- Upper stop for a sprung drive wheel of a 107 kg floor robot: it ends the wheel's upward travel softly.
- Datum: underside of the steel deck. A vertical tube of 10 mm outside diameter runs down from it for 93 mm.
- The wheel arm has a flat steel tab round that tube, with a 12 mm hole. At rest its top face is 72 mm below the deck; it must move up 9 mm freely and then be stopped.
- A coil spring of 18 mm inside diameter stands round the same tube, between deck and tab.
- Worst load: one wheel on an obstacle carries half the machine. After the spring's share, about 300 N reach the stop.
- The stop must stay up against the deck when unloaded.
- Indoors, with splashes of cleaning water.
- 2,400 a year.

The stop has to fill the space between tube and spring and leave 9 mm free, so its length is 72 - 9 = 63 mm. A plain sleeve does this, cut from extruded polyurethane tube of 95 Shore A; a cut length needs no mould.

The outside diameter is 15. That leaves 1.5 mm all round to the spring, and still overlaps the tab's 12 mm hole by 1.5 mm all round. The ring in contact is 64 mm², so 300 N press with 4.7 MPa. A soft rubber would squeeze into the hole at that pressure; this grade gives only a few millimetres over its length. The tube inside keeps the long sleeve from buckling.

The bore is 9.7 on a 10 mm tube. The light stretch holds the sleeve up against the deck without glue, and a worn one can be pulled off.

The part in CadQuery (millimetres):

```python
"""Bump sleeve. Its lower end is z = 0, and its top, at z = 63, lies against the deck's underside. DECK_Z and ARM_TOP are heights over the floor."""

import cadquery as cq

DECK_Z = 205
DECK_T = 5
UNDER_DECK = DECK_Z - DECK_T
WHEEL_TRAVEL = 9
ARM_TOP = 128

bore = 9.7
outside = 15
length = UNDER_DECK - ARM_TOP - WHEEL_TRAVEL

result = cq.Workplane("XY").circle(outside / 2).circle(bore / 2).extrude(length)
```
